Behind a switch unit's door, a swinging catch and its release screw must be kept from moving inward, away from the door. From the screw's axis (x right, z up), three posts with M3 threads end 8 mm behind the door's outer face at x −20.5 and 53.5, z 14, and at x 53.5, z −17; the screw has a 5 mm tail there, the catch's flat arm swings just in front, and a spring is hooked over the left post. A pull on the door presses the catch back with 150 N at x 71, z −50, while its other end bears on the screw's 14 mm collar; the arm's lower edge is at z −15, the catch's leg passes to the rear beyond x 65, and 2,000 keepers a year are needed, indoors.

A single flat plate can tie the three posts together, carry the screw's tail and back up the catch. It is laser-cut from 3 mm galvanised S250GD, which needs no plating afterwards.

The plate reaches x 58.5, 5 mm beyond the right-hand posts, and still clears the catch's leg. The load hangs below the plate, however, and tips the catch over the arm's lower edge. By levers about the top of the collar, at z 7, the plate takes 150 × 57 / 22 = 389 N, at about x 27, between the left and right posts.

This load sets the plate's thickness and its steel. Over the 74 mm between the posts the moment is 389 × 47.5 × 26.5 / 74 = 6,620 N·mm. A 2 mm plate would see 280 MPa on its section of 35.5 × 2 mm, and the commoner DX51D is sold without a guaranteed yield strength. At 3 mm the stress is 124 MPa, and S250GD yields at 250 MPa or more.

A 5.3 mm hole gives the screw's tail 0.15 mm all round. The screw is therefore guided at both ends, by the door and by this plate. The M3 holes are 3.4 mm.

At the left the plate covers the end of the post, so the spring's hook cannot slip off. Its lower edge slopes from there down to the lowest post, which leaves out metal that supports nothing.

The part in CadQuery (millimetres):

```python
"""Catch keeper, drawn flat about the screw's axis: y here is the brief's z."""

import cadquery as cq

STRIP = 3  # galvanised S250GD
POSTS = [(-20.5, 14), (53.5, 14), (53.5, -17)]
DEFEAT_TAIL = 5

(left, top), (right, _), (_, low) = POSTS

# A polygon; the third number rounds that corner.
outline = [
    (left - 5, top + 4.5, 3),
    (left - 5, top - 5, 3),
    (-6, -9, 5),
    (right - 6, low - 5, 5),
    (right + 5, low - 5, 3),
    (right + 5, top + 4.5, 3),
]

keeper = cq.Workplane("XY").polyline([(x, y) for x, y, _ in outline]).close().extrude(STRIP)
for x, y, radius in outline:
    corner = cq.selectors.NearestToPointSelector((x, y, STRIP / 2))
    keeper = keeper.edges("|Z").edges(corner).fillet(radius)

keeper = (
    keeper.faces(">Z")
    .workplane(origin=(0, 0, 0))
    .pushPoints(POSTS)
    .hole(3.4)
    .pushPoints([(0, 0)])
    .hole(DEFEAT_TAIL + 0.3)
)

result = keeper
```
